A robot's turret is open at the top, where a motor's plug and cables lie, and needs a lid that keeps out dust and comes off with a hand tool. From the turret's axis and underside, its body is 218 mm across with side flats at y ±86; the top is level at height 208 back from x = 42, and falls forward from there at 39°, round an opening 150 mm across. From x = 37 forward the top is cut 1 mm lower, right across, so that a lid's bend clears the corner. M4 threads wait at (−80, ±45) in the top and, on the middle line, 70 mm down the slope; tall cheeks stand against both flats, and the arm's rounded end, of 89 mm radius, turns about an axis at x 92, height 309. Make 60 a year.

The lid carries no load but has to follow two faces, so one sheet with one bend does it. I use 2 mm 5052-H32, which bends without cracking at a 2 mm inside radius. It is laser-cut, bent by 39°, tumbled and painted, and needs no tool of its own.

The outline follows the turret, set in by 0.5 mm: 171 mm wide between the cheeks and rounded at 108.5 mm radius behind. On the slope it ends in a curve 84 mm from the corner, just short of the turret's edge.

Three M4 button screws hold it, two at the rear and one at the front. With the slope's screw pulling at an angle to the others, the lid is drawn onto both faces. Under the bend, though, the turret's relief by itself would leave a channel 1 mm high and about 6 mm wide from the gap at each cheek to the opening, and let dust in. So before the lid goes on, each channel gets a strip of soft self-adhesive foam, 6 mm wide, 2 mm thick and 20 mm long, laid in the relief from the flat to the opening. The lid squeezes it to half its thickness or less, which fills the channel, and the strips stay on the turret when the lid comes off. At 2 mm thick the lid stays well below the arm's swing.

The part in build123d (millimetres):

```python
"""Turret lid. Under its bend, two foam strips of 6 x 2 x 20 (not drawn) lie in the turret's relief and keep out dust."""

import math
from build123d import *

CLEAR = {3: 3.4, 4: 4.5, 5: 5.5, 6: 6.6, 8: 9, 10: 11, 16: 18}
COVER = 2  # sheet thickness


def sin(a):
    return math.sin(math.radians(a))


def cos(a):
    return math.cos(math.radians(a))


def grid(us, vs):
    return [(u, v) for u in us for v in vs]


def both(size):
    return -size, size


TURRET_D = 218
TURRET_H = 208
TURRET_FLAT = 86
SLOPE_X = 42
SLOPE = 39
LID_INSET, LID_BEND, LID_SLOPE, LID_SHOULDER, LID_SCREW = 0.5, 2, 84, 31, 70
LID_SCREWS = grid([-80], both(45))
CUT = Mode.SUBTRACT


def along_z(sketch, z0, z1, mode=Mode.ADD):
    extrude(Plane.XY.offset(z0) * sketch, amount=z1 - z0, dir=(0, 0, 1), mode=mode)


def span(u0, u1, v0, v1, corner=0):
    with BuildSketch() as s:
        with Locations(((u0 + u1) / 2, (v0 + v1) / 2)):
            RectangleRounded(u1 - u0, v1 - v0, corner) if corner else Rectangle(u1 - u0, v1 - v0)
    return s.sketch


SLOPE_FACE = Plane((SLOPE_X, 0, TURRET_H), (cos(SLOPE), 0, -sin(SLOPE)), (sin(SLOPE), 0, cos(SLOPE)))
LID_HALF, LID_SETBACK = TURRET_FLAT - LID_INSET, LID_BEND * math.tan(math.radians(SLOPE / 2))


def lid_top():
    with BuildSketch() as s:
        Circle(TURRET_D / 2 - LID_INSET)
        add(span(-TURRET_D, SLOPE_X - LID_SETBACK, *both(LID_HALF)), mode=Mode.INTERSECT)
        with Locations(*LID_SCREWS):
            Circle(CLEAR[4] / 2, mode=CUT)
    return s.sketch


def lid_slope():
    with BuildSketch() as s:
        with BuildLine():
            Polyline((LID_SHOULDER, LID_HALF), (LID_SETBACK, LID_HALF), (LID_SETBACK, -LID_HALF), (LID_SHOULDER, -LID_HALF))
            ThreePointArc((LID_SHOULDER, -LID_HALF), (LID_SLOPE, 0), (LID_SHOULDER, LID_HALF))
        make_face()
        with Locations((LID_SCREW, 0)):
            Circle(CLEAR[4] / 2, mode=CUT)
    return s.sketch


with BuildPart() as p:
    along_z(lid_top(), TURRET_H, TURRET_H + COVER)
    edge = Plane.YZ.offset(SLOPE_X - LID_SETBACK) * span(*both(LID_HALF), TURRET_H, TURRET_H + COVER)
    revolve(edge, Axis((SLOPE_X - LID_SETBACK, 0, TURRET_H - LID_BEND), (0, 1, 0)), SLOPE)
    extrude(SLOPE_FACE * lid_slope(), amount=COVER, dir=SLOPE_FACE.z_dir)

result = p.part
```
